- Holds one end of a rear fender on a delivery robot; each rear fender has two stays.
- Datum: the top of the steel plate that the stay stands on.
- The fender's flat inner wall lies against the stay's outboard face. One M5 screw, driven from inboard, enters the fender 133.5 mm above the datum.
- The plate offers a seat 33 mm long, fore and aft.
- Load: a sideways knock or kick on the fender, taken as 100 N at the screw.
- Exposed to water and grit thrown up by the tyre.
- Yearly need: 120.

A kick bends the stay like a post: 100 N x 133.5 mm = 13.4 N m at the foot. A flat strip 20 mm wide and 5 mm thick sees 160 MPa there, under the 235 of S235. At 4 mm it would see 250 and stay bent. The 20 mm width leaves about 6 mm of the 33 mm seat for weld at each edge.

The strip is laser-cut and needs no bend, because the fender's wall already lies flat against its face. The foot is square for welding. The top is a half circle round the screw, 143.5 mm up, so that no corner stands out beside the fender. The 5.5 mm hole gives the M5 screw a little play to take up the welding error.

CAD program (CadQuery, mm):

```python
"""Rear fender stay, drawn lying flat: y runs up from the middle of its foot on the plate, z outboard to the fender.

STAY_HOLE_Z, RAIL_Z, RAIL_TOP and PAD_TOP are heights above the floor; PAD_TOP is the top of the plate."""

import cadquery as cq

CLEAR = {3: 3.4, 4: 4.5, 5: 5.5, 6: 6.6, 8: 9}
PLATE = 6
STAY_W = 20
STAY_T = 5
STAY_HOLE_Z = 252
TUBE = 25
RAIL_Z = 100
RAIL_TOP = RAIL_Z + TUBE / 2
PAD_TOP = RAIL_TOP + PLATE


def fender_stay(foot_z):
    top, half = STAY_HOLE_Z - foot_z + STAY_W / 2, STAY_W / 2
    return (
        cq.Workplane("XY")
        .moveTo(-half, 0)
        .lineTo(half, 0)
        .lineTo(half, top - half)
        .threePointArc((0, top), (-half, top - half))
        .close()
        .extrude(STAY_T)
        .faces(">Z")
        .workplane(origin=(0, top - half, 0))
        .hole(CLEAR[5])
    )


result = fender_stay(PAD_TOP)
```
